Beside a roller conveyor, upright posts carry the rods of the carton guides and let them be set in height. Heights are from the roller tops. Each post stands in a block 40 mm wide and 30 high, centred 20 mm below them and bored and clamped to suit. A 12 mm steel rod crosses the post 70 mm above them and must be clamped at any point of its length, with the screw within reach from above. Operators need to raise the guides by up to 45 mm. Each rod brings up to 100 N sideways. The hall is dry, and 240 posts are used a year.

100 N at the rod, 120 mm above the block when the guides are raised by 45, bends the post with 12 N m. In a 25 mm round bar that is only 8 MPa. The diameter comes instead from the 12 mm cross hole, which must leave enough metal on both sides, and from the 40 mm block, which needs a wall round its bore.

I use bright bar of aluminium 6061-T6, unpainted so that it slides in the block. It is faced at both ends to 177 mm, chamfered by 1 mm, and drilled in a jig.

The cross hole is 12.2 mm wide and lies 157 mm above the lower end. An M8 thread runs down from the top into it, so one set screw clamps the rod from above.

Below the block 52 mm of post remain. It can rise by that much and still fill the whole bore.

CAD program (OpenSCAD, mm):

```openscad
// Guide post. z = 0 is its lower end, 87 below the roller tops; POST_Z and GUIDE_ROD_Z are heights above the floor, where the roller tops lie at 575.

$fn = 96;

POST_D = 25;
POST_Z = [488, 665];
GUIDE_ROD_D = 12;
GUIDE_ROD_Z = 645;
CHAMFER = 1;
eps = 0.01;

length = POST_Z[1] - POST_Z[0];
rod = GUIDE_ROD_Z - POST_Z[0];

module half_section() {
    r = POST_D / 2;
    polygon([
        [0, 0],
        [r - CHAMFER, 0],
        [r, CHAMFER],
        [r, length - CHAMFER],
        [r - CHAMFER, length],
        [0, length]
    ]);
}

difference() {
    rotate_extrude() half_section();

    translate([0, 0, rod])
        rotate([0, 90, 0])
            cylinder(d = GUIDE_ROD_D + 0.2, h = 2 * POST_D, center = true);

    translate([0, 0, rod])
        cylinder(d = 8, h = length - rod + eps);
}
```
